- Carries the front end of a rail bar above the deck of a small gantry machine.
- Datum: the M5 screw's axis, on the deck's top.
- The screw comes down through the bar, passes the post and deck, and pulls into a leg below. Assume 3 kN of preload.
- Bar: 20.6 mm square, underside 42 mm above the deck.
- The front panel's 1.52 mm lip lies on the deck and reaches to 4.84 mm in front of the axis. It must slide out forward with the post standing.
- Load: at worst 110 N fore and aft, 62 mm above the deck, plus some 20 N of weight.
- Indoors. 1,200 a year.

This is a clamped spacer, so stock does most of the work: 20.6 mm square aluminium bar, the bar's own width, sawn to 42 mm. It is drilled 5.5 mm through in a jig and anodised.

The one milled feature is a step across the foot's front edge, 1.82 mm high and 5.8 mm deep. It clears the panel's lip by 0.3 mm above and behind.

The step moves the edge on which the post would tip to 4.5 mm from the screw, so that needs a check. The push gives 110 N × 62 mm = 6.8 Nm, even if this post takes it alone. The preload resists with 3,000 N × 4.5 mm = 13.5 Nm, so the post doesn't tip. What is left of the foot, about 283 mm², carries the preload at 11 MPa on average.

The model, in CadQuery:

```python
"""Front post. Stands on the deck; a step in its foot clears the front panel's lip."""

import cadquery as cq

CLEAR = {2: 2.4, 2.5: 2.9, 3: 3.4, 4: 4.5, 5: 5.5}
SHEET = 1.52
BAR = 20.637
DECK_Z = 232
LEG_Y = SHEET + BAR / 2
LIP_AT_POST, LIP_ROOM = 7, 0.3
BAR_Z = 274

POST_STEP = (LIP_AT_POST + LIP_ROOM - LEG_Y, SHEET + LIP_ROOM)

step = (
    cq.Workplane("XY")
    .box(BAR, BAR, POST_STEP[1], centered=(True, False, False))
    .translate((0, POST_STEP[0] - BAR, 0))
)

post = (
    cq.Workplane("XY")
    .box(BAR, BAR, BAR_Z - DECK_Z, centered=(True, True, False))
    .faces(">Z")
    .workplane(origin=(0, 0, 0))
    .hole(CLEAR[5])
    .cut(step)
)

result = post
```
